Design the lid for the hollow hand knob on top of a laboratory carousel; fingers turn and lift the knob partly by this lid. Measured down from the knob's flat rim, which is 31.4 mm across outside and 1.8 mm thick, a lip swells to 32.0 mm between 1.3 and 1.5 mm, then returns at 45° to 31.4 mm at 1.8 mm. Three notches, 1.7 mm wide and 1.5 mm deep, cut the rim at 120°. The lid must pass about 500 N mm to the knob and stay on if the carousel is snatched up with 60 N. It is wiped with ethanol and bleach, and 20,000 are made yearly.

Friction alone may let the lid spin, so three 1.5 mm keys drop into the notches; 500 N mm puts 500/(3 × 14.8) = 11 N on each. Three beads between them, 0.3 mm deep and 24° long, snap under the lip. A full ring would be much stiffer to push on and to strip from the mould's core. The beads' 45° ramps sit 0.05 mm tight and draw the lid down on the rim.

It is injection moulded in blue ABS. The skirt is about 1 mm thick and 34.5 mm across, which leaves an edge beyond the lip for the fingers. The top is 1.8 mm thick and slightly domed, so liquid runs off. I estimate 70 N to press it on and 200 N to pull it off; both are to be tested.

CAD program (build123d, mm):

```python
"""Cap. A domed lid. Short beads bend the knob's rim aside, and their 45 degree ramps draw the cap down; keys between them turn the knob.

Z = 0 is the skirt's lower edge, 3 mm below the knob's rim, and +Z is up. KNOB_H and CAP_Z are heights from the knob's foot."""

from math import radians, tan
from build123d import *

DRAFT = 1.5  # the skirt's outside; its bore and the keys are upright
KNOB_D = 31.4
KNOB_H = 24.5
CAP_D, CAP_Z, CAP_RIM_H, CAP_H, CAP_EDGE_R = 34.5, 21.5, 4.5, 6.5, 0.6
KNOB_WALL = 1.8
LIP_H, BEAD, BEAD_LAND, BEAD_ANGLE, BEAD_GRIP = 1.5, 0.3, 0.2, 24, 0.05
CAP_WALL, CAP_PLAY, KEYS, KEY_W = 1.8, 0.2, 3, 1.5
LIP_D = KNOB_D + 2 * BEAD
ON_FLOOR = (Align.CENTER, Align.CENTER, Align.MIN)


def lean(height, angle=DRAFT):
    """How far a drafted face moves sideways over a height."""
    return height * tan(radians(angle))


def corner(sketch, x, y):
    return sketch.vertices().sort_by_distance((x, y, 0))[0]


seat_z, tip, groove, bore = KNOB_H - CAP_Z, KNOB_D / 2, LIP_D / 2, LIP_D / 2 + CAP_PLAY
lip_z, edge, seat = seat_z - LIP_H + BEAD_GRIP, (CAP_D / 2 - lean(CAP_RIM_H), CAP_RIM_H), (tip - KNOB_WALL / 2, seat_z)
with BuildPart() as bead:
    with BuildSketch(Plane.XZ):
        Polygon((bore, 0), (bore + BEAD, 0), (bore + BEAD, seat_z), (groove, seat_z), (groove, lip_z),
                (tip, lip_z - BEAD), (tip, lip_z - BEAD - BEAD_LAND), (groove, 0), align=None)
    revolve(axis=Axis.Z, revolution_arc=BEAD_ANGLE)
with BuildPart() as cap:
    with BuildSketch(Plane.XZ) as section:
        with BuildLine():
            Polyline(seat, (bore, seat_z), (bore, 0), (CAP_D / 2, 0), edge)
            TangentArc((0, CAP_H), edge, tangent=(1, 0))
            Line((0, CAP_H), (0, CAP_H - CAP_WALL))
            TangentArc((0, CAP_H - CAP_WALL), seat, tangent=(1, 0))
        make_face()
        fillet(corner(section, *edge), CAP_EDGE_R)
        fillet(corner(section, bore, seat_z), BEAD)
    revolve(axis=Axis.Z)
    with PolarLocations(0, KEYS, 180 / KEYS - BEAD_ANGLE / 2):
        add(bead.part)
    with Locations((0, 0, seat_z - LIP_H + CAP_PLAY)), PolarLocations(tip - KNOB_WALL / 2, KEYS):
        Box(2 * KNOB_WALL, KEY_W, LIP_H + CAP_WALL / 2, align=ON_FLOOR)

result = cap.part
```
